A rubber contact strip, 510 mm long and 20 mm high, runs across the front of a robot and needs a stiff backing. Two arms, each 25 mm wide and 20 mm high, hold that backing from behind at x = ±67.5 mm from its middle. The strip's 5.3 mm lead leaves its back at x = 0 and must go on rearward, protected by a grommet made for a 12 mm hole. If the robot drives against a post, its motors can push with up to 880 N, if the tyres grip, at any point, even at the very end of the strip. Stones and wet are normal, and 300 are built a year.

The end of the strip is the worst place: 880 N acts 175 mm outside the arm's face, a bending moment of 154 N m. A 20 × 20 × 2 mm square tube in S235 sees about 204 MPa there, against a yield of 235. It holds, with little in reserve, so a harder knock at the end will bend it.

The 20 mm face matches the strip, which can be taped on over its full 510 mm, and the flat back suits welding to the arms.

For the lead I drill one 12.2 mm hole through both walls at the middle. Even if the arms resisted no bending, the middle would see half of 880 N × 187.5 mm, or 83 N m, and the drilled section about 230 MPa. The welded arms keep it below that.

The bar is sawn to length, drilled, welded and powder coated, all from stock tube.

The part in build123d (millimetres):

```python
"""Bumper bar."""

from build123d import *

BUMPER_L = 510
BUMPER_BAR = 20
WALL = 2
LEAD_HOLE = 12.2  # for the grommet round the strip's lead


def tube_section(width, height, plane):
    with BuildSketch(plane) as section:
        RectangleRounded(width, height, WALL)
        Rectangle(width - 2 * WALL, height - 2 * WALL, mode=Mode.SUBTRACT)
    return section.sketch


with BuildPart() as bar:
    extrude(tube_section(BUMPER_BAR, BUMPER_BAR, Plane.YZ), BUMPER_L / 2, both=True)
    with Locations(Plane.XZ):
        Hole(LEAD_HOLE / 2)  # through both walls, for the strip's lead

result = bar.part
```
